- Two of these hang a drone's payload mount from rails under its belly, one on each side, and let it slide 75 mm fore and aft.
- Datum: top face of the mount's plate, at its middle; x outward, in mm.
- Plate: 3 mm thick, held from below by M3 x 6 screws at x 20, y ±15.
- Rail: its lip starts at x 30 and its upper face is at z 1.8. The groove behind the lip ends at x 34.15, is 115 long with 2.9 mm corner radii, and is roofed by the belly at z 4.0. The groove's ends must stop the travel.
- The payload's cable needs the space inside x 10.
- Load: about 50 N downward on each in a 3 g landing.
- Grit and rain; moved by hand, often.
- 600 a year.

The travel sets the length: 115 - 75 = 40 mm, so the slider's own ends meet the ends of the groove. Its corners have a 3 mm radius and fit the groove's 2.9 mm.

The piece is 3.8 mm thick and leaves 0.2 mm under the belly. From x 29.7 outward its underside is cut away by 1.8 mm. What remains is a tongue 2 mm thick and 4.3 mm wide that lies on the lip. With 50 N about 2.3 mm from its root, it sees 115 N mm / 27 mm³, or roughly 4 MPa. Wear matters more than strength.

I therefore mill it from 6061-T6 and hard anodise it, so that grit does not score it. Steel would also last, but weighs three times as much.

The threads are cut straight into the slider, and the screws reach 3 mm into them. The inner edge stops at x 15, which leaves metal round the threads and keeps clear of the cable. Turned by half a turn, the same piece fits the other side.

CAD program (FreeCAD, mm):

```python
"""Rail slider."""

import FreeCAD as App
import Part
from FreeCAD import Vector

BELLY_Z = 355
MOUNT_Z = 351
MOUNT_HOLES = [(x, y) for x in (-20, 20) for y in (-15, 15)]
GUIDE_IN = 30
GUIDE_T = 3.7
GUIDE_LIP = 1.5
SLIDER_IN = 15
SLIDER_OUT = 34
SLIDER_L = 40
SLIDER_T = 3.8


def block(x0, x1, y0, y1, z0, z1, radius=0):
    solid = Part.makeBox(x1 - x0, y1 - y0, z1 - z0, Vector(x0, y0, z0))
    if radius:
        upright = [e for e in solid.Edges if e.BoundBox.ZLength > (z1 - z0) / 2]
        solid = solid.makeFillet(radius, upright)
    return solid


def tapped(points, t, d=3):
    """Holes tapped through a plate t thick."""
    return [Part.makeCylinder(d / 2, t + 2, Vector(x, y, -1)) for x, y in points]


SLIDER_HOLES = tapped([p for p in MOUNT_HOLES if p[0] > 0], SLIDER_T)
TONGUE_Z, TONGUE_X = BELLY_Z - GUIDE_T + GUIDE_LIP - MOUNT_Z, GUIDE_IN - 0.3

slider = block(SLIDER_IN, SLIDER_OUT, -SLIDER_L / 2, SLIDER_L / 2, 0, SLIDER_T, 3)
slider = slider.cut(block(TONGUE_X, SLIDER_OUT + 1, -SLIDER_L, SLIDER_L, -1, TONGUE_Z))
slider = slider.cut(SLIDER_HOLES)

result = slider
Part.show(result)
```
